A ring that locks the shin tube of a prosthetic leg into its knee unit. Datum: lower end of the knee unit's neck, on its axis.

- The neck is 44 mm outside with a 3 mm wall, and is straight for 30 mm upward. A 3 mm slit faces the calf. Inside it sit a slit bush and a 34 mm tube. Squeezing the neck must grip all three.
- Grip: 30 N m of twist and 1,226 N along the tube.
- A soft ankle cover grips the ring's round outside with ribs at a radius of 24.2 mm, at 70, 180 and 290 degrees from the calf side.
- The fitter loosens it with a key from the leg's outer side, through 7 mm holes in the cover: 26.5 mm behind the axis, 7 and 23 mm up.
- Room behind: 33 mm from the axis.
- 3,000 a year, for damp and sweat.

The ring has the same outline over its whole height, so I saw it from an extruded 6061-T6 section, then bore, drill, slit and anodise it. It fills the neck's straight 30 mm.

The bore is 44.05 mm and the outside 49, so that the cover's ribs press on it by 0.3 mm. Two M5 bolts at the key holes pull about 5 kN each at 5 N m. The band bears 10,000 / (30 x 2.48) = 135 MPa, against a yield of 240. The grip on the tube is at best 2π x 0.15 x 10 kN x 17 mm = 160 N m, less what closing the neck and bush takes; 30 is needed.

The bolts pull outside the band and try to bend the lugs. The flanks therefore run straight from the lugs' tips into the band, and stand as ribs beside the spot faces of the heads. Each thread has 8.5 mm in the aluminium. I estimate 207 MPa in the lugs, to be tested.

CAD program (FreeCAD, mm):

```python
"""Outer clamp: the ring round the neck. z = 0 is the knee axis, and the neck's lower end lies at z = -244; x points to the calf, y to the leg's outer side, z up."""

import math
import FreeCAD as App
import Part
from FreeCAD import Vector

Y = Vector(0, 1, 0)
Z = Vector(0, 0, 1)
NECK_D = 44
NECK_TOP = -211
NECK_BOTTOM = -244
SLIT = 3
LUG_Y = 6
OUTER_CLAMP_D = 49
OUTER_CLAMP_H = 30
CLAMP_BOLT_X = 26.5
CLAMP_BOLTS_Z = (-221, -237)
CLAMP_TIP, CLAMP_TIP_R = (31, 7), 4  # x, y: the corner of the outer clamp's lug


def pinch_bolt(x, z):
    return [
        Part.makeCylinder(9 / 2, 12, Vector(x, LUG_Y, z), Y),
        Part.makeCylinder(5.5 / 2, LUG_Y, Vector(x, LUG_Y, z), -Y),
        Part.makeCylinder(5 / 2, 16, Vector(x, 0, z), -Y),
    ]


def outer_clamp_plan(z):
    """The lugs' flanks run straight into the band, and stand as ribs beside the bolts' heads."""
    r = OUTER_CLAMP_D / 2
    x, y = CLAMP_TIP
    angle = math.atan2(y, x) + math.acos(r / math.hypot(x, y))
    root_x, root_y = r * math.cos(angle), r * math.sin(angle)
    roots = [Vector(root_x, root_y, z), Vector(root_x, -root_y, z)]
    tips = [Vector(x, y, z), Vector(x, -y, z)]
    band = Part.Arc(roots[0], Vector(-r, 0, z), roots[1]).toShape()
    lugs = Part.makePolygon([roots[1], tips[1], tips[0], roots[0]])
    return Part.Face(Part.Wire([band] + lugs.Edges))


clamp = outer_clamp_plan(NECK_BOTTOM).extrude(Z * OUTER_CLAMP_H)
corners = [
    e for e in clamp.Edges
    if abs(e.CenterOfMass.x - CLAMP_TIP[0]) < 0.001 and e.BoundBox.ZLength > OUTER_CLAMP_H / 2
    and abs(e.CenterOfMass.y) > CLAMP_TIP[1] / 2
]
clamp = clamp.makeFillet(CLAMP_TIP_R, corners)

bore_r = (NECK_D + 0.05) / 2
sink_r = (NECK_D + 1.05) / 2
sink_h = sink_r - bore_r  # a 90 degree lead-in
clamp = clamp.cut(Part.makeCylinder(bore_r, OUTER_CLAMP_H, Vector(0, 0, NECK_BOTTOM)))
clamp = clamp.cut(Part.makeCone(bore_r, sink_r, sink_h, Vector(0, 0, NECK_BOTTOM + OUTER_CLAMP_H - sink_h)))
clamp = clamp.cut(Part.makeBox(40, SLIT, NECK_TOP - NECK_BOTTOM, Vector(0, -SLIT / 2, NECK_BOTTOM)))
for z in CLAMP_BOLTS_Z:
    for tool in pinch_bolt(CLAMP_BOLT_X, z):
        clamp = clamp.cut(tool)

result = clamp.removeSplitter()
Part.show(result)
```
